We need the window through which a cat toy's passive infrared sensor sees a cat 0.8 m away: its legs and its back, about 0.1 and 0.25 m above the floor, over some 30 degrees of width. Take the datum at the centre of the shell's oval hole, on the lens's seat, with z up and y outward; mm. The seat is 30 above the floor. The hole is 10.8 by 8.2, the long way across, and breaks the shell's surface at z 10.4, where the surface falls outward at 41 degrees. Two 4.8 bosses end on the seat at (±9.5, −1.6) and take 2.6 screws from below. The sensing element is at (0, −9.1, 8) and looks level along +y; the front of its can is at y −8.1, and nothing may touch it. Indoor use, paws included. 60,000 a year.

Far infrared hardly passes most plastics. Polyethylene lets it through when thin, so the lens is moulded in HDPE with a crown of only 0.8 mm.

The crown stands 1.6 mm proud of the sloping shell. Inside it are six lenslets of 15 mm radius, which thicken it by up to 0.2 mm. With the crown's own 9.6 mm radius they focus at about 11 mm, close to the element's distance. Three look 3 degrees upward and three 15 degrees, which at 0.8 m meets the cat at about 0.08 and 0.25 m. They spread 11 and 17 degrees to each side.

An oval skirt, 0.9 mm thick, carries the crown down to the seat with 0.1 mm of clearance in the hole. Its back would stand in the sensor's view, so a slot 7.6 mm wide is left open there, drawn straight down with the core. A 1.2 mm flange with two ears takes the screws, and its back edge stays 1.1 mm clear of the can.

The part in CadQuery (millimetres):

```python
"""Lens. A shallow polyethylene dome on an oval skirt, screwed to the shell by its flange.

The part's x and y are the brief's, but its z starts at the floor: the seat is at z 30.
LENS_Y and PIR_Y are measured from the toy's upright axis.
"""

import math
import cadquery as cq


def sin(angle):
    return math.sin(math.radians(angle))


def cos(angle):
    return math.cos(math.radians(angle))


def tan(angle):
    return math.tan(math.radians(angle))


def polar(radius, angle, centre=(0, 0)):
    return centre[0] + radius * cos(angle), centre[1] + radius * sin(angle)


DRAFT, RIB_DRAFT = 1, 0.5
SCREW_CLEAR_D = 2.9
RADIUS = 100
SHOULDER_R, SHOULDER_Z = 51, 2  # the shoulder's arc and the height of its centre
SHOULDER_X = RADIUS - SHOULDER_R
LENS_Y, LENS_D = 82.6, 10.6
LENS_TILT = math.degrees(math.asin((LENS_Y - SHOULDER_X) / SHOULDER_R))
LENS_PLANE = cq.Plane(
    origin=(0, LENS_Y, SHOULDER_Z + SHOULDER_R * cos(LENS_TILT)),
    xDir=(1, 0, 0),
    normal=(0, sin(LENS_TILT), cos(LENS_TILT)),
)
LENS_RISE = 1.6
LENS_WALL = 0.8
LENS_SKIRT = 0.9
LENS_SEAT_Z = 30
LENS_FLANGE = 1.2
LENS_WINDOW = (7.6, 41.2)
LENS_SCREWS, LENS_EAR_R = ((-9.5, -1.6), (9.5, -1.6)), 3
LENSLET_R, LENSLET_SAG = 15, 0.2  # with the lens's own crown they give a focal length of 11 mm
BEAMS = ((-11, 3), (0, 3), (11, 3), (-17, 15), (0, 15), (17, 15))  # bearing and height of each lenslet's view, in degrees
PIR_Y = 70
PIR_Z = 38
PIR_ELEMENT = 3.5


def block(length, width, root, tip, draft=RIB_DRAFT, centre=(0, 0)):
    """A rib or pocket: length by width at its tip, and larger toward its root."""
    grow = abs(tip - root) * tan(draft)
    return (
        cq.Workplane("XY", origin=(*centre, root))
        .rect(length + 2 * grow, width + 2 * grow)
        .workplane(offset=tip - root)
        .rect(length, width)
        .loft(ruled=True)
    )


def belt(hub, hub_r, ear, ear_r):
    """The outline of a belt laid round a hub on the y axis and an ear on each side of it."""
    lean = math.degrees(math.atan2(ear[1] - hub[1], ear[0] - hub[0]))
    spread = math.degrees(math.acos((hub_r - ear_r) / math.dist(hub, ear)))
    right = [
        polar(hub_r, lean + spread, hub),
        polar(ear_r, lean + spread, ear),
        polar(ear_r, lean, ear),
        polar(ear_r, lean - spread, ear),
        polar(hub_r, lean - spread, hub),
    ]
    left = [(-x, y) for x, y in right]
    return (
        cq.Workplane("XY", origin=(0, 0, LENS_SEAT_Z))
        .moveTo(*right[0])
        .lineTo(*right[1])
        .threePointArc(right[2], right[3])
        .lineTo(*right[4])
        .threePointArc((hub[0], hub[1] - hub_r), left[4])
        .lineTo(*left[3])
        .threePointArc(left[2], left[1])
        .lineTo(*left[0])
        .threePointArc((hub[0], hub[1] + hub_r), right[0])
        .close()
    )


def lens_column(grow, bottom):
    """The lens's oval, drawn straight along the shell's pull."""
    top = LENS_PLANE.origin.z + LENS_D / 2
    tip = grow - LENS_D / 2 * tan(RIB_DRAFT)
    root = tip + (top - bottom) * tan(RIB_DRAFT)
    return (
        cq.Workplane("XY", origin=(0, 0, bottom))
        .ellipse(LENS_D / 2 + root, LENS_D / 2 * cos(LENS_TILT) + root)
        .workplane(offset=top - bottom)
        .ellipse(LENS_D / 2 + tip, LENS_D / 2 * cos(LENS_TILT) + tip)
        .loft(ruled=True)
    )


def lens_crown(inset):
    """The lens's crown, carried straight down from its widest circle; with its centre and radius."""
    radius = ((LENS_D / 2) ** 2 + LENS_RISE**2) / (2 * LENS_RISE)
    centre = LENS_PLANE.toWorldCoords((0, 0, LENS_RISE - radius)) - cq.Vector(0, LENS_Y, 0)
    radius -= inset
    solid = (
        cq.Workplane("YZ", origin=centre.toTuple())
        .moveTo(0, radius)
        .threePointArc(polar(radius, 135), (-radius, 0))
        .lineTo(-radius, -LENS_D)
        .lineTo(0, -LENS_D)
        .close()
        .revolve(360, (0, 0, 0), (0, 1, 0))
    )
    return solid, centre, radius


def lens_room():
    """The hollow of the lens, with a lenslet on each beam and a window toward the sensor."""
    crown, centre, radius = lens_crown(LENS_WALL)
    element, bottom = cq.Vector(0, PIR_Y + PIR_ELEMENT - LENS_Y, PIR_Z) - centre, LENS_SEAT_Z - LENS_FLANGE
    window = block(LENS_WINDOW[0], LENS_D / 4, bottom, LENS_WINDOW[1], DRAFT, (0, -LENS_D / 4 - LENS_SKIRT / 2))
    room = lens_column(-LENS_SKIRT, bottom).intersect(crown).union(window)
    for bearing, height in BEAMS:
        way = cq.Vector(sin(bearing) * cos(height), cos(bearing) * cos(height), sin(height))
        along = math.sqrt(element.dot(way) ** 2 + radius**2 - element.Length**2) - element.dot(way)
        place = centre + (element + way * along).normalized() * (radius - LENSLET_SAG + LENSLET_R)
        room = room.cut(cq.Workplane("XY", origin=place.toTuple()).sphere(LENSLET_R))
    return room


flange = (
    belt((0, -1), 2 * LENS_EAR_R, LENS_SCREWS[1], LENS_EAR_R)
    .pushPoints(LENS_SCREWS)
    .circle(SCREW_CLEAR_D / 2)
    .extrude(-LENS_FLANGE)
)

lens = (
    lens_column(0, LENS_SEAT_Z)
    .intersect(lens_crown(0)[0])
    .union(flange)
    .cut(lens_room())
)

result = lens
```
